An elevating X-ray table stands on this part, which is anchored to a concrete floor inside a sheet plinth of 1,073 x 583 mm clear size with 38.5 mm corners. From its centre, two lift tracks stand at y = ±183 mm, with M6 threads in their feet at x = -430, -360, -120, 120 and 445. The actuator's bearing block has M10 threads at x = 332 and 394, y = ±22, and is pushed with 13 kN away from the tracks' pivots at x = -400. Four pedals, 190 mm wide each, lie side by side in front; their M12 switches stand at y = -358, and their end lugs at x = ±386 have an M6 thread at y = -332. Supply cables rise from the floor near x = -290, and drives and a circuit board need seats at both ends. The supply's earth wire ends on an M6 stud in this part. The plinth's M4 screws come through its two ends at y = ±60 and ±220, 6 mm above the floor. A 300 kg patient may sit 1.6 m from the centre. Yearly quantity: 400.

Everything stands on one plane, so a single 12 mm plate of S235 does it, cut by laser and then drilled and tapped. It fills the plinth, which screws to M4 threads in its ends, and a tongue 792 mm wide carries the pedals in front.

The screws of tracks, bearing block and pedal lugs come from below. Their heads must vanish for the plate to lie flat, and an M10 countersink takes 5.7 of the 12 mm.

A 610 x 280 mm opening lets the floor cables in. The actuator's 13 kN then pass through the strips beside it, at about 4 MPa. Slots under the pedals lead their wires back.

The patient's overhang tips the table: 2,950 N x 1.06 m = 3.1 kN m, of which an estimated table weight of 2.5 kN holds back 1.3. Four M10 floor anchors near the corners, 980 mm apart lengthwise, take the rest with about 0.9 kN each on the lifting side.

The model, in CadQuery:

```python
"""Table base."""

import cadquery as cq


def pm(*values):
    """Each value to both sides."""
    return tuple(s * v for v in values for s in (-1, 1))


def grid(xs, ys):
    return [(x, y) for x in xs for y in ys]


PITCH = {4: 0.7}  # ISO 261
CLEAR = {6: 6.6, 10: 11}  # ISO 273, medium
SINK = 2.24  # head of an ISO 10642 screw, in diameters
BOARD_HOLES = (45, 35)
DRIVE_HOLES = 64
BASE_T = 12
SHROUD_T = 1.5
PLINTH = (1076, 586, 40)
TRACK_Y = 183
TRACK_SCREWS_X = (-430, -360, -120, 120, 445)
CLEVIS_X = 350
CLEVIS_SCREWS = grid((-18, 44), pm(22))
PEDAL_W = 190
PEDAL_Y = -310
PEDAL_SWITCH_Y = -48
PEDALS_X = [PEDAL_W * (k - 1.5) for k in range(4)]
TABLE_EARTH = (-355, 30)
TABLE_DRIVES, TABLE_BOARD = [(-440, y) for y in pm(90)], (450, -90)
TABLE_TERMINALS = (-440, 0)
LUGS_X = pm(2 * PEDAL_W + 6.2)


def plate(x0, x1, y0, y1, r):
    """A plate of the base's thickness with rounded corners."""
    return (
        cq.Workplane("XY")
        .center((x0 + x1) / 2, (y0 + y1) / 2)
        .rect(x1 - x0, y1 - y0)
        .extrude(BASE_T)
        .edges("|Z")
        .fillet(r)
    )


def holes(body, points, d):
    """Holes right through, from the top."""
    return body.faces(">Z").workplane(origin=(0, 0, 0)).pushPoints(points).hole(d)


def sunk(body, points, m):
    """Countersunk screw holes from below."""
    underside = cq.Workplane(cq.Plane(origin=(0, 0, 0), xDir=(1, 0, 0), normal=(0, 0, -1)))
    return (
        body.copyWorkplane(underside)
        .pushPoints([(x, -y) for x, y in points])  # y runs backwards seen from below
        .cskHole(CLEAR[m], SINK * m, 90)
    )


length, width = PLINTH[0] - 2 * SHROUD_T, PLINTH[1] - 2 * SHROUD_T
base = plate(-length / 2, length / 2, -width / 2, width / 2, PLINTH[2] - SHROUD_T)
base = base.union(plate(*pm(2 * PEDAL_W + 16), PEDAL_Y - 82, 0, 6))
base = base.cut(plate(-340, 270, -140, 140, 40))  # over the floor duct
for x in PEDALS_X:
    base = base.cut(plate(x - 6, x + 6, PEDAL_Y - 34, PEDAL_Y + 50, 5))  # cable ways

base = sunk(base, grid(TRACK_SCREWS_X, pm(TRACK_Y)) + [(x, PEDAL_Y - 22) for x in LUGS_X], 6)
base = sunk(base, [(CLEVIS_X + x, y) for x, y in CLEVIS_SCREWS], 10)
base = holes(base, [TABLE_EARTH], 6)
base = holes(base, grid(pm(490), pm(245)), CLEAR[10])  # for the building's floor anchors
base = holes(base, [(x, PEDAL_Y + PEDAL_SWITCH_Y) for x in PEDALS_X], 12)
base = holes(base, [(x + dx, y) for x, y in TABLE_DRIVES + [TABLE_TERMINALS] for dx in pm(DRIVE_HOLES)], 4)
base = holes(
    base,
    [(TABLE_BOARD[0] + x, TABLE_BOARD[1] + y) for x, y in grid(pm(BOARD_HOLES[0]), pm(BOARD_HOLES[1]))],
    3,
)

# Blind M4 threads in both ends, drilled three pitches deeper
m, depth = 4, 8
core, floor = (m - PITCH[m]) / 2, depth + 3 * PITCH[m]
thread = (
    cq.Workplane("XY")
    .polyline([(0, 0), (0, m / 2), (-depth, m / 2), (-depth, core), (-floor, core), (-floor - 0.6 * core, 0)])
    .close()
    .revolve(360, (0, 0, 0), (1, 0, 0))
)
for y in pm(60, 220):
    tapped = thread.translate((length / 2, y, BASE_T / 2))
    base = base.cut(tapped).cut(tapped.mirror("YZ"))

result = base
```
